A cutting reel has ten long blades around a 20 mm shaft. Seven of these pieces, 88 mm apart, carry the blades and are welded to both; that makes 1,400 a year.

About the shaft's axis: each blade is 3 mm thick, its flat faces 5 and 8 mm to one side of a parallel radial line. It reaches from a 20 mm radius to the edge at 30 mm, and the ten are evenly spaced. The blades twist around the reel by 54 degrees over 542 mm. Shaft and blades are of case-hardening steel, and the welded reel is hardened as a whole, then ground.

A fixed knife stands just outside the 30 mm circle, so keep at least 2 mm inside it. The reel turns at 1,250 rpm, and the motor can put 64 N on one blade's edge. Even spacing matters for balance.

What counts here is that ten blades drop into place evenly and weld soundly. A laser-cut disc of 3 mm mild steel S235 does that: the cut spaces the slots, and the low-carbon steel welds well and stays tough when the reel is hardened.

Each slot is 3.4 mm wide for a 3 mm blade. The twist skews a blade by 0.3 degrees through the disc's thickness, about 0.13 mm at the rim, and the slot takes that up. Its floor lies at 19.9 mm radius, 0.1 mm below the blade's root. For that the cut is 14 mm long and starts 18 mm from the shaft's axis, measured along the slot. The root corner of the blade's 8 mm face lies at √(20² − 8²) = 18.33 mm, so a 13 mm cut about the same centre, which starts at 18.5 mm, would foul the blade there by 0.17 mm. The bore is 20.2 mm, so the disc slides along the shaft.

The outside radius is 24.5 mm. That grips the blade over almost half its depth and leaves 5.5 mm free to cut.

A tooth between slots is about 9 mm wide at its root. With 64 N acting 10 mm above, it sees 640 / 41 = 16 MPa.

The part in OpenSCAD (millimetres):

```openscad
// Disc.

$fn = 180;

REEL_R = 30;
BLADES = 10;
BLADE_T = 3;
BLADE_ROOT = 20;
BLADE_RAKE = 5;
DISC_T = 3;
DISC_R = 24.5;
SHAFT_D = 20;

module slot() {
    difference() {
        translate([REEL_R - 5, BLADE_RAKE + BLADE_T / 2])
            square([14, BLADE_T + 0.4], center = true); // starts inside the hub, which so forms the whole floor
        circle(BLADE_ROOT - 0.1);
    }
}

linear_extrude(DISC_T, center = true)
    difference() {
        circle(DISC_R);
        circle(SHAFT_D / 2 + 0.1);
        for (i = [0 : BLADES - 1])
            rotate(i * 360 / BLADES)
                slot();
    }
```
